- **Job:** holds one castor's plastic socket in the outer end of a chair's base leg.
- **Leg:** an open-bottomed pressing of 2 mm S355. Its end is a half round of 11 mm inside radius. From the lower edge (z = 0) the wall runs straight up for about 28 mm, then rounds into the roof.
- **Castor:** stem 11 mm across and 22 long, upright on the half round's axis. A plastic socket will be designed to suit this part and needs at least 3 mm of wall round the stem.
- **Load:** 1,620 N upward from one wheel that stands 22 mm off the stem's axis, so 36 Nm of bending.
- **Surroundings:** indoor use; the base is chromed once it is complete.
- **Quantity:** 150,000 a year.

The part must fill an 11 mm radius and leave room for a lined 11 mm stem. A plain tube does both: 22 mm outside to lie against the leg's half round, with a 2 mm wall. The 18 mm bore leaves 3.5 mm all round the stem for the plastic socket.

It is 24 mm long. That covers the stem's 22 mm and ends about 4 mm below the point where the leg's wall starts to round, so the tube lies flat against the wall over its whole length.

Bending is mild: 36,000 Nmm / 577 mm³ = 62 MPa. Mild steel S235 is enough and welds easily to the leg. At 150,000 a year the cheapest shape is a length sawn from stock tube, tumbled to remove the burrs. It is welded in and then chromed with the base.

The model, in CadQuery:

```python
"""Nose tube."""

import cadquery as cq

LEG_T = 2
LEG_NOSE_D = 26
NOSE_TUBE_H = 24
NOSE_TUBE_WALL = 2

NOSE_TUBE_D = LEG_NOSE_D - 2 * LEG_T
outer = NOSE_TUBE_D
bore = NOSE_TUBE_D - 2 * NOSE_TUBE_WALL
length = NOSE_TUBE_H

result = cq.Workplane("XY").circle(outer / 2).circle(bore / 2).extrude(length)
```
